- Joins three things at the lower end of an interrupter's moving stem: the copper stem, a flexible link, and the insulating rod that drives them.
- Datum: the stem's end face, pointing down, with an M16 thread 27 mm deep. Below it lie the link, 10 mm, a steel clamp, 6 mm, and a spring washer, 4 mm and 39 mm across.
- The joint carries 1250 A and is drawn to 100 N m. The socket must work inside a tube spanner that holds the clamp's 46 mm hexagon and, through the clamp's two dowels, the stem.
- The drive rod follows from below and is run in by hand. It ends in an M12 stud, 15 mm long, on a 30 mm shoulder, and pushes with 3 kN when closed.
- A resin collar of 45 mm bore on that rod surrounds the joint.
- 10,000 operations. 1800 needed yearly.

One bolt with a tapped head does the work of a bolt and a coupling, and lets the link be tightened fully before the long rod is in the way.

- **Shank:** M16, 44 mm long. The stack takes 20 mm, so 24 mm engage in the stem, one and a half diameters, because copper is soft.
- **Preload:** 100 / (0.2 × 0.016) = 31 kN, or 200 MPa in the thread's 157 mm². That suits C45.
- **Head:** 35 mm across, which leaves 5 mm to the resin collar all round. Its lower 16 mm are milled to a 30 mm hexagon, small enough for a socket inside the 46 mm tube spanner.
- **Tapped hole:** M12, drilled 18 mm deep, so the 15 mm stud seats on its shoulder and not on its tip. The closing push then goes face to face, at 3000 / 594 = 5 MPa. Run in by hand alone, the stud would work loose under the shocks of 10,000 operations, so its thread takes thread locker.
- **Making:** turned, threaded and tapped from bar, then milled and zinc-plated.

CAD program (build123d, mm):

```python
"""Link bolt. Clamps the link to the stem. A socket inside the clamp's tube spanner draws it to 100 N m, none of which reaches the interrupter's guide or bellows;
the drive rod is then run into its head by hand. z points up from the ground under the breaker; the stem's end face lies at z = 1042."""

import math
from build123d import *

def polar(centre, radius, degrees):
    return (centre[0] + radius * math.cos(math.radians(degrees)), centre[1] + radius * math.sin(math.radians(degrees)))


ZERO = (0, 0)
RIGHT = (1, 0, 0)
REAR = (0, 1, 0)
UP = (0, 0, 1)
LINK_T = 10
CLAMP_T = 6
STEM_FOOT = 1042
CLAMP_Z = STEM_FOOT - LINK_T - CLAMP_T
LINK_BOLT_Z, LINK_BOLT_HEAD, LINK_BOLT_HEX, LINK_BOLT_FLATS, LINK_BOLT_TIP = CLAMP_Z - 4, 26, 16, 30, STEM_FOOT + 24
ROD_Z, ROD_STUD_D, ROD_STUD_L = (724, LINK_BOLT_Z - LINK_BOLT_HEAD), 12, 15
CUT = Mode.SUBTRACT
PLANES = {"X": Plane.YZ, "Y": Plane.XZ, "Z": Plane.XY}
WAYS = {"X": Vector(RIGHT), "Y": Vector(REAR), "Z": Vector(UP)}


def outline(*corners):
    """A sketch through corners (u, v) or (u, v, radius)."""
    points = [c[:2] for c in corners]
    if sum(a[0] * b[1] - b[0] * a[1] for a, b in zip(points, points[1:] + points[:1])) < 0:
        points.reverse()
    with BuildSketch() as sketch:
        Polygon(*points, align=None)
        for u, v, radius in (c for c in corners if len(c) == 3):
            fillet(sketch.vertices().sort_by_distance((u, v, 0))[0], radius)
    return sketch.sketch


def panel(u0, u1, v0, v1, radius=0):
    with BuildSketch() as sketch:
        with Locations(((u0 + u1) / 2, (v0 + v1) / 2)):
            RectangleRounded(u1 - u0, v1 - v0, radius) if radius else Rectangle(u1 - u0, v1 - v0)
    return sketch.sketch


def window(centre, width, height, radius=0):
    return panel(centre[0] - width / 2, centre[0] + width / 2, centre[1] - height / 2, centre[1] + height / 2, radius)


def prism(axis, start, end, sketch, mode=Mode.ADD):
    """Extrudes a sketch along X (drawn in y, z), Y (x, z) or Z (x, y)."""
    extrude(Pos(WAYS[axis] * start) * (PLANES[axis] * sketch), amount=end - start, dir=WAYS[axis], mode=mode)


def rounds(axis, start, end, diameter, centres=(ZERO,), mode=Mode.ADD):
    with BuildSketch() as sketch:
        with Locations(*centres):
            Circle(diameter / 2)
    prism(axis, start, end, sketch.sketch, mode)


def holes(axis, start, end, diameter, centres=(ZERO,)):
    rounds(axis, start, end, diameter, centres, CUT)


def turned(*profile, axis="Z", height=0, mode=Mode.ADD):
    """Revolves a profile of (radius, along) about Z, or about a line along Y at that height."""
    if axis == "Z":
        revolve(Plane.XZ * outline(*profile), Axis.Z, mode=mode)
    else:
        revolve(Plane.XY.offset(height) * outline(*profile), Axis((0, 0, height), REAR), mode=mode)


def stepped(start, *steps, edge=0.5):
    """A shaft along Z from start, in steps of (diameter, end); its ends are chamfered, and a slight step slopes to lead a seat in."""
    profile, z = [], start
    for diameter, end in steps:
        rise = diameter / 2 - profile[-1][0] if profile else 0
        if -0.4 < rise < 0:
            profile[-1] = (profile[-1][0], z - 1)
        profile += [(diameter / 2, z + (0 < rise < 0.4)), (diameter / 2, end)]
        z = end
    first, last = profile[0][0], profile[-1][0]
    turned((0, start), (first - edge, start), (first, start + edge), *profile[1:-1], (last, z - edge), (last - edge, z), (0, z))


def hexagon(flats):
    return outline(*[polar(ZERO, flats / math.sqrt(3), 60 * k) for k in range(6)])


def plain_link_bolt():
    low = ROD_Z[1]
    with BuildPart() as bolt:
        stepped(low, (35, LINK_BOLT_Z), (16, LINK_BOLT_TIP), edge=1)
        holes("Z", low, low + ROD_STUD_L + 3, ROD_STUD_D)
    return bolt.part


with BuildPart() as bolt:
    add(plain_link_bolt())
    prism("Z", ROD_Z[1], ROD_Z[1] + LINK_BOLT_HEX, window(ZERO, 40, 40) - hexagon(LINK_BOLT_FLATS), CUT)

result = bolt.part
```
